This gear carries and drives one rotor of a small drone, at up to 2,800 rpm and 0.108 N m, and passes on 2.5 N of lift. Heights count from the underside of its teeth. A brass pinion drives it: 10 teeth, module 0.8, 20 degrees, shift +0.35, on an axis 26.4 mm away and in reach from -0.5 to 5.5. It turns on two ball bearings, 3 x 7 x 3 mm, standing from -1 to 2 and from 6.5 to 9.5, with a loose sleeve of 6.9 mm between their outer rings. The rotor's flat underside rests at 8.5. It has a central pocket, 10 mm wide and 1.2 deep, that must centre it closely, and two 3.2 mm holes 25 mm apart for M3 screws. The fixed mount below reaches up to -5.5. The wheel runs dry and open, and should be light. Eight a year.

The centres and the pinion fix 56 teeth with a shift of -0.35. Acetal runs dry on brass, is light and holds its size. The tooth force is only 0.108/0.0224 = 4.8 N, so a 4 mm face is ample.

- **Hub:** a seat of 6.97 mm presses on both bearings. A 1 mm lip below, open to 5.8 mm, bears on the outer ring only and passes the lift into the bearings.
- **Pilot:** 9.96 mm in diameter and 1 mm high, for the rotor's 10 mm pocket.
- **Saddle:** a bar, 6.5 mm wide, rises to 8.5 mm across the hub. It gives the rotor a flat seat and the two M3 threads 8.5 mm of length.
- **Lightening:** inside the rim the web is 1.5 mm thick, with six windows between the spokes.

Rim, bearing seat, pilot and rotor seat are milled in one set-up, so that they share an axis. The back follows in a second, and then the teeth are hobbed.

The part in CadQuery (millimetres):

```python
"""Gear wheel. Origin: on the underside of its teeth."""

from math import acos, cos, degrees, pi, radians, sin, tan
import cadquery as cq

MODULE, PRESSURE_ANGLE, SHIFT = 0.8, 20, 0.35
WHEEL_TEETH = 56
WHEEL_THIN = 0.09
CUP_TOP = 5
BEARING_W = 3
SPACER_L = 4.5
BEARING_Z = [CUP_TOP + SPACER_L, CUP_TOP + 2 * SPACER_L + BEARING_W]
ROTOR_POCKET, PILOT_H, PILOT_PLAY = 10, 1, 0.04  # the bored pocket centres the rotor on its wheel's pilot
PILOT_D = ROTOR_POCKET - PILOT_PLAY
PILOT_TOP = BEARING_Z[1] + BEARING_W
SEAT_Z = PILOT_TOP - PILOT_H
WHEEL_Z, WHEEL_W, WEB_T, RIM_R = 10.5, 4, 1.5, 18.5
WHEEL_HUB_D, WHEEL_LIP, WHEEL_LIP_D, WHEEL_SEAT = 11, 1, 5.8, 6.97  # the lip below and the rotor above shut the pressed bearings in
SADDLE_W, SPOKE_W, WINDOW_R, POCKET_CORNER, WINDOW_CORNER = 6.5, 3, 8.5, 2.1, 1.6
ROTOR_HOLES = 25


def polar(r, angle):
    return r * cos(radians(angle)), r * sin(radians(angle))


def tip_radius(teeth, shift):
    return MODULE * (teeth / 2 + 1 + shift)


def gear_outline(teeth, shift, thin):
    """Involute teeth; one of them points along +x."""
    alpha, pitch = radians(PRESSURE_ANGLE), MODULE * teeth / 2
    base, tip, root = pitch * cos(alpha), tip_radius(teeth, shift), pitch - MODULE * (1.25 - shift)
    start = max(base, root)

    def half(r):
        a = acos(min(base / r, 1))
        return degrees((MODULE * (pi / 2 + 2 * shift * tan(alpha)) - thin) / (2 * pitch) + tan(alpha) - alpha - tan(a) + a)

    flank, step = [start + (tip - start) * t for t in (0, 0.2, 0.45, 0.7, 1)], 360 / teeth
    outline = cq.Workplane("XY").moveTo(*polar(start, -half(start)))
    for k in range(teeth):
        a = k * step
        outline = (
            outline.spline([polar(r, a - half(r)) for r in flank[1:]], includeCurrent=True)
            .threePointArc(polar(tip, a), polar(tip, a + half(tip)))
            .spline([polar(r, a + half(r)) for r in flank[-2::-1]], includeCurrent=True)
            .threePointArc(polar(root, a + step / 2), polar(start, a + step - half(start)))
        )
    return outline.close()


def wheel_saddle(height):
    """Hub and the bar across it that the rotor is screwed to."""
    bar = cq.Workplane("XY").slot2D(ROTOR_HOLES + SADDLE_W, SADDLE_W).extrude(height)
    return (
        cq.Workplane("XY")
        .circle(WHEEL_HUB_D / 2)
        .extrude(height)
        .union(bar)
        .edges("|Z")
        .filter(lambda e: 1 < abs(e.Center().x) < WHEEL_HUB_D / 2 - 0.1)
        .fillet(3.5)
    )


def wheel_pockets():
    """Pockets above the web, on both sides of the bar."""
    return (
        cq.Workplane("XY", origin=(0, 0, WEB_T))
        .circle(RIM_R)
        .extrude(WHEEL_W)
        .cut(cq.Workplane("XY").box(3 * RIM_R, SADDLE_W, 4 * WHEEL_W))
        .edges("|Z")
        .fillet(POCKET_CORNER)
    )


def wheel_windows():
    """Six windows between the spokes."""
    windows = (
        cq.Workplane("XY")
        .circle(RIM_R - 0.5)
        .circle(WINDOW_R)
        .extrude(WHEEL_W)
        .cut(cq.Workplane("XY").box(3 * RIM_R, SADDLE_W + 1, 4 * WHEEL_W))
    )
    for angle in (64, 116):
        spoke = cq.Workplane("XY").box(3 * RIM_R, SPOKE_W, 4 * WHEEL_W)
        windows = windows.cut(spoke.rotate((0, 0, 0), (0, 0, 1), angle))
    return windows.edges("|Z").fillet(WINDOW_CORNER)


seat, top, floor = SEAT_Z - WHEEL_Z, PILOT_TOP - WHEEL_Z, BEARING_Z[0] - WHEEL_Z
pilot = cq.Workplane("XY").circle(PILOT_D / 2).extrude(top)
lip = cq.Workplane("XY").circle(WHEEL_HUB_D / 2).extrude(floor - WHEEL_LIP)

wheel = (
    gear_outline(WHEEL_TEETH, -SHIFT, WHEEL_THIN)
    .extrude(WHEEL_W)
    .cut(wheel_pockets())
    .cut(wheel_windows())
    .union(wheel_saddle(seat))
    .union(pilot)
    .union(lip)
)
wheel = (
    wheel.faces(">Z")
    .workplane(origin=(0, 0, top))
    .cboreHole(WHEEL_LIP_D, WHEEL_SEAT, top - floor)
    .faces(">Z")
    .workplane(origin=(0, 0, top))
    .rarray(ROTOR_HOLES, 1, 2, 1)
    .hole(3)  # M3
    .faces(">Z")
    .edges(cq.selectors.RadiusNthSelector(0))
    .chamfer(0.3)
)

result = wheel
```
